- One of two arms of a pull-up and dip frame that hangs on wall bars. 6,000 a year.
- Distances run from its front end, which meets the flat rear face of a 38.1 mm square post.
- Dips: the arm stands upright, its post resting on a rung. Its outer face bears on a lower rung centred 400 to 480 mm from the front end, and must still meet it with the frame lifted by 40 mm.
- Pull-ups: the arm lies level. A 38.1 mm square upright joins its underside. Behind that, a 44 mm length of underside rests on a rung, and a hook finger is welded across the rear end, underneath and at both sides. It stops 3.5 mm below the arm's top, which leaves a 1 mm slit into the bore.
- A 38.1 mm wide brace meets the underside 23 to 50 mm in front of the upright.
- Worst bending: 370 N m at the upright; no set at 1.5 times this.
- Dry rooms.

The lower rung settles the length. Its centre can lie 480 mm from the front end, and 520 mm once the frame is lifted by 40 mm, so I make the arm 524 mm long. The last 44 mm is the roof of the pull-up hook.

The section is 38.1 mm square, to match the post, upright and brace, so the side faces come flush for welding. With a 2.5 mm wall its modulus is about 3,800 mm³: 370 N m gives 97 MPa, and 146 MPa at 1.5 times the load. S355 yields at 355 MPa, which leaves room for the higher stress beside the brace weld.

Nothing needs a hole here, as the slit above the hook finger lets the air out during welding and coating, and the face on the rungs should stay plain. So the part is stock tube sawn square at both ends, then powder coated after welding.

The model, in CadQuery:

```python
"""Bar arm. Its rear end, z = 0, is the roof of the pull-up hook."""

import cadquery as cq

TUBE = 38.1
WALL = 2.5  # for the braced corners, which carry 370 N m each in dips
BORE_R = 0.5
BAR_ARM = 524

outer = cq.Workplane("XY").rect(TUBE, TUBE).extrude(BAR_ARM).edges("|Z").fillet(WALL + BORE_R)
bore = (
    cq.Workplane("XY")
    .rect(TUBE - 2 * WALL, TUBE - 2 * WALL)
    .extrude(BAR_ARM)
    .edges("|Z")
    .fillet(BORE_R)
)

result = outer.cut(bore)
```
